- This cross frame stands in a drone's nose at the front end of the battery tray. It carries the tray and stiffens the fuselage shell.
- Datum: x from the centre plane, z up from the ground.
- Shell: inside about 168 mm wide at z 306, floor at about z 227. A seam strip 20 mm wide and 1 mm thick lies on the floor.
- Tray with its two side walls: 102 mm wide overall, underside at z 243, top of the walls at z 312.
- Two stacked batteries, 90 mm wide and 130 mm high, are slid forward through this station before they are lifted out.
- Three 3 mm motor leads pass at x -66, z 290.
- Load: half of 5.1 kg of batteries at 4.6 g in a landing, about 116 N downward.
- Yearly need: 200.

The batteries must pass through the frame, so it can't be a closed ring. It is a U, open at the top and ending at z 312, level with the tray's side walls.

The slot is 102.2 mm wide and its floor lies at z 243, so tray and walls drop in and rest on it. The 116 N spreads over 102 x 3 mm, or 0.4 MPa. That lets 3 mm plywood do, laser-cut in one pass. About 14 mm of wood remains under the slot. The arms are about 33 mm wide at their widest and hold the shell in shape.

The outline is cut to the narrower of the frame's two faces, because the nose tapers here, and has a flat over the seam strip. A 16 mm hole at x -66 passes the leads. Its twin on the left makes the frame symmetrical, so it can't be fitted back to front.

The model, in CadQuery:

```python
"""Battery frame."""

import math
import cadquery as cq

GLUE = 0.2  # bond line between a skin and what it covers
PLY = 3
TAB_PLAY = 0.2
SEAM_DRAFT = 0.025  # the fuselage's slope beside its seam
HULL = ((-470, 21.5, 273.5, 316.5, 295, 2, 2), (-453, 30, 265, 325, 295, 2, 2), (-440, 36.5, 258.5, 331.5, 295, 2, 2),
        (-400, 55, 244, 351, 297, 2.3, 2.3), (-338, 77, 231, 374, 302, 2.6, 2.6), (-250, 97, 220, 398, 311, 2.7, 2.9),
        (-110, 109, 214, 417, 323, 2.8, 3.2), (20, 109, 213, 420, 325, 2.8, 3.2), (130, 103, 216, 410, 324, 2.8, 3.1),
        (255, 92, 222, 392, 318, 2.8, 3), (490, 67, 238, 359, 302, 2.7, 2.7), (750, 38, 258, 327, 293, 2.4, 2.4),
        (850, 28, 267, 320, 294, 2.2, 2.2), (965, 16, 280, 314, 297, 2, 2))
WALL = 1.5
THRUST_LINE = 295
STRIP_WIDTH, STRIP_WALL = 20, 1  # joining strips inside the seam, which both halves lap
FRAME_Y = -303
TRAY_Z = 243
CHEEK_X, CHEEK_TOP = 49.5, 312


def sin(degrees):
    return math.sin(math.radians(degrees))


def cos(degrees):
    return math.cos(math.radians(degrees))


def between(rows, at):
    """The row at any station, on smooth curves through the given rows."""
    k = min(max(sum(row[0] <= at for row in rows) - 1, 0), len(rows) - 2)
    step = rows[k + 1][0] - rows[k][0]
    t = (at - rows[k][0]) / step

    def slope(i, n):
        spans = [(b[0] - a[0], (b[n] - a[n]) / (b[0] - a[0])) for a, b in zip(rows[max(i - 1, 0):i + 1], rows[max(i, 1):i + 2])]
        (h0, m0), (h1, m1) = spans[0], spans[-1]
        return (m0 * h1 + m1 * h0) / (h0 + h1)

    return [(1 + 2 * t) * (1 - t) ** 2 * rows[k][n] + t * t * (3 - 2 * t) * rows[k + 1][n] + step * t * (1 - t) * ((1 - t) * slope(k, n) - t * slope(k + 1, n)) for n in range(1, len(rows[0]))]


def girth(rows, y, angle, wall=0):
    """A point of a lofted body, or wall inside it: angle is 0 on top, 90 at the widest line, 180 underneath."""
    row, ahead = between(rows, y), between(rows, y + 1)
    half, bottom, top = (row[n] + way * wall * math.hypot(1, ahead[n] - row[n]) for n, way in enumerate((-1, 1, -1)))
    height, full = (top - row[3], row[4]) if angle <= 90 else (row[3] - bottom, row[5])
    reach = (abs(sin(angle)) ** full + abs(cos(angle)) ** full) ** (-1 / full)
    x = half * sin(angle) * reach
    return cq.Vector(x, y, row[3] + height * cos(angle) * reach - SEAM_DRAFT * abs(x) * cos(angle) ** 9)


def hull_body(wall=0):
    """The plain fuselage, or the room wall inside it."""
    sections, count, ends = [], 32, (HULL[0][0], HULL[-1][0])
    for k in range(count + 1):
        y = ends[0] + (ends[1] - ends[0]) * (k / count) ** 1.25
        points = [girth(HULL, y, angle, wall) for angle in range(0, 181, 15)]
        pace = (points[1] - points[0]).Length
        tangents = [cq.Vector(way * pace, 0, -1.2 * SEAM_DRAFT * pace) for way in (1, -1)]
        flank = cq.Edge.makeSpline(points, tangents=tangents, parameters=list(range(13)), scale=False)
        sections.append(cq.Wire.assembleEdges([flank, flank.mirror("YZ")]))
    return cq.Solid.makeLoft(sections)


LINING = WALL + GLUE  # frames end this far inside the fuselage's surface
STRIP_BACK = LINING + STRIP_WALL

# a plywood frame across the fuselage, cut to the narrower of its two faces
y = FRAME_Y - PLY / 2
outline = hull_body(LINING).intersect(cq.Face.makePlane(4000, 4000, (0, y, 0), (0, -1, 0))).Faces()[0]
blank = cq.Workplane(obj=cq.Solid.extrudeLinear(outline, cq.Vector(0, PLY, 0))).translate((0, -FRAME_Y, 0))

# a flat where a joining strip passes
plumb = cq.Edge.makeLine(cq.Vector(STRIP_WIDTH / 2, y, THRUST_LINE - 300), cq.Vector(STRIP_WIDTH / 2, y, THRUST_LINE))
under = min(vertex.Z for vertex in hull_body(STRIP_BACK).intersect(plumb).Vertices())
flat = under + GLUE

cradle = (
    cq.Workplane("XY", origin=(0, 0, flat))
    .box(300, 2 * PLY, CHEEK_TOP - flat, centered=(True, True, False))
)
tray = (
    cq.Workplane("XZ")
    .center(0, TRAY_Z + 50)
    .rect(2 * CHEEK_X + PLY + TAB_PLAY, 100)
    .extrude(PLY, both=True)
)
rounds = (
    cq.Workplane("XZ")
    .pushPoints([(66, THRUST_LINE - 5), (-66, THRUST_LINE - 5)])
    .circle(16 / 2)
    .extrude(PLY, both=True)
)

result = blank.intersect(cradle).cut(tray).cut(rounds)
```
